- Swings a stair climber's two floor wheels down by foot, and carries the right-hand one.
- Datum: the cross shaft's axis, wheels down; sizes are rearward and up. The floor is 94 mm below, or 75 mm while the machine still stands on its tracks. The wheels are 100 mm in diameter.
- Parts to be joined to it: a 30 mm hub on the axis; a 12 mm wheel axle at (−16.1, −44.2); a 10 mm spring post at (26.0, 21.9); a 16 mm foot peg with a 26 mm rubber, placed as you choose.
- Fixed stop: a 12 mm pin at (−33.6, −36.9). It must stop the lever when down, and again after 103° of upward swing.
- Room across: 12 mm, between a side bar and the wheel. The wheel's middle is 27 mm outboard of the side bar.
- Loads: 78 N m to lower the loaded machine's wheels, with a foot force under 400 N; then 1.2 kN on the wheel.
- 300 a year.

78 N m at under 400 N asks for about 200 mm of lever, so the peg goes there, at 390 N square to the lever. But the 78 N m comes as the wheels meet the floor, with their arms 32° below level and the lever still 61° above it. A foot that treads straight down then has only 98 mm of reach and needs about 800 N, twice the limit. So a slip-on extension carries the foot out to 420 mm from the axis, in line with the lever, which brings this down to 380 N. The loaded machine's wheels are lowered only with it. It is a loose piece, asked of its own designer: a fork that slides over the peg from the lever's end. Its upper jaw sits on the peg's rubber in a hollow 3 mm deep, so that it can't slide off under the foot. Its lower jaw reaches in to 70 mm from the axis and bears up against the lever's lower edge, with a 2 mm lip behind the plate. From the peg out to its own 26 mm tread it runs 3 mm outboard of the lever. There it passes the head of the track idler's axle bolt, which lies flush with the lever's outer face about 250 mm from the axis. The lever needs no hole or stub for it. The extension goes on only when the wheels touch the floor, as on the folded lever it would reach up into the wheelchair. It must not come off with the lever level: the arms are then just 3° past plumb, where the return springs nearly balance the load, and the lever could fly up. It is trodden on down until its end rests on the floor, about 11° below level. There the load holds the arms down with 22 N m, and the extension is lifted at its end and drawn off level to the rear. The lever drops 17° when down, which leaves the peg's rubber over 20 mm above the floor. Folded, the lever stands almost upright.

Everything lies in one plane, so it is a single laser-cut plate of 8 mm S355. The offset wheel bends its 26 mm arm sideways with 1.2 kN × 19.5 mm = 23 N m, or 84 MPa. At the hub the lever is about 29 mm wide and sees 63 MPa from the foot on the peg, or 66 MPa through the extension, which also puts 70 MPa on the narrower plate at its lower jaw. It tapers to 20 mm towards the peg.

A 26 mm tail on the far side of the hub meets the same stop pin after 103°, so one pin limits both ends. The holes are 0.3 mm over their pins for welding. Inner corners are rounded to 4 mm.

The model, in CadQuery:

```python
"""Foot lever."""

import math
import cadquery as cq


def sin(degrees):
    return math.sin(math.radians(degrees))


def cos(degrees):
    return math.cos(math.radians(degrees))


def polar(radius, degrees, centre=(0, 0)):
    return centre[0] + radius * cos(degrees), centre[1] + radius * sin(degrees)


TOOTH_PITCH = 20
TOOTH_H = 5
BAND_IN = 1.4
WHEEL_TEETH = 18
PITCH_R = WHEEL_TEETH * TOOTH_PITCH / (2 * math.pi)
RAIL_T = 4
STRIP_T = 8
STRIP_Z = -PITCH_R + BAND_IN + TOOTH_H
RAIL_TOP = STRIP_Z + STRIP_T + RAIL_T
AUX_SHAFT = (849, 4)
AUX_REACH = 47
AUX_DOWN = -110
AUX_SWING = 103
AUX_AXLE = 12
AUX_ARM_T = 8
AUX_ARM_W = 26
AUX_STOP_D = 12
AUX_BOSS_D = 30
LEVER_L = 200
LEVER_ANGLE = -17
PEG_D = 16
RETURN_EAR = polar(34, 40)
SPRING_POST_D = 10

AUX_AXLE_SPOT, PEG_SPOT = polar(AUX_REACH, AUX_DOWN), polar(LEVER_L, LEVER_ANGLE)
AUX_STOP_Z = RAIL_TOP + AUX_STOP_D / 2 - AUX_SHAFT[1]
AUX_STOP = (((AUX_ARM_W + AUX_STOP_D) / 2 + AUX_STOP_Z * cos(AUX_DOWN)) / sin(AUX_DOWN), AUX_STOP_Z)
TAIL_ANGLE = 2 * math.degrees(math.atan2(AUX_STOP[1], AUX_STOP[0])) - AUX_DOWN - AUX_SWING


def is_inner_corner(edge):
    """Corners around the hub, and where the lever meets the peg's boss."""
    centre = edge.Center()
    distance = math.hypot(centre.x, centre.y)
    return distance < 32 or LEVER_L - 20 < distance < LEVER_L


def make_foot_lever():
    """The arm with its tail and the spring's ear. The welds on its outer face are dressed flush."""
    arm = cq.Workplane("XY").circle(AUX_BOSS_D / 2 + 6).extrude(AUX_ARM_T)
    for tip in (AUX_AXLE_SPOT, polar(AUX_REACH, TAIL_ANGLE), RETURN_EAR):
        arm = arm.union(
            cq.Workplane("XY")
            .center(tip[0] / 2, tip[1] / 2)
            .slot2D(math.hypot(*tip) + AUX_ARM_W, AUX_ARM_W, math.degrees(math.atan2(tip[1], tip[0])))
            .extrude(AUX_ARM_T)
        )
    lever = (
        cq.Workplane("XY")
        .polyline([(0, -15), (LEVER_L, -10), (LEVER_L, 10), (0, 15)])
        .close()
        .extrude(AUX_ARM_T)
        .rotate((0, 0, 0), (0, 0, 1), LEVER_ANGLE)
    )
    peg_boss = cq.Workplane("XY").center(*PEG_SPOT).circle(PEG_D / 2 + AUX_ARM_T - 1).extrude(AUX_ARM_T)
    arm = arm.union(lever).union(peg_boss)
    arm = arm.edges("|Z").filter(is_inner_corner).fillet(4)

    for diameter, spot in (
        (AUX_BOSS_D, (0, 0)),
        (AUX_AXLE, AUX_AXLE_SPOT),
        (SPRING_POST_D, RETURN_EAR),
        (PEG_D, PEG_SPOT),
    ):
        arm = arm.cut(cq.Workplane("XY").center(*spot).circle((diameter + 0.3) / 2).extrude(AUX_ARM_T))
    return arm


result = make_foot_lever()
```
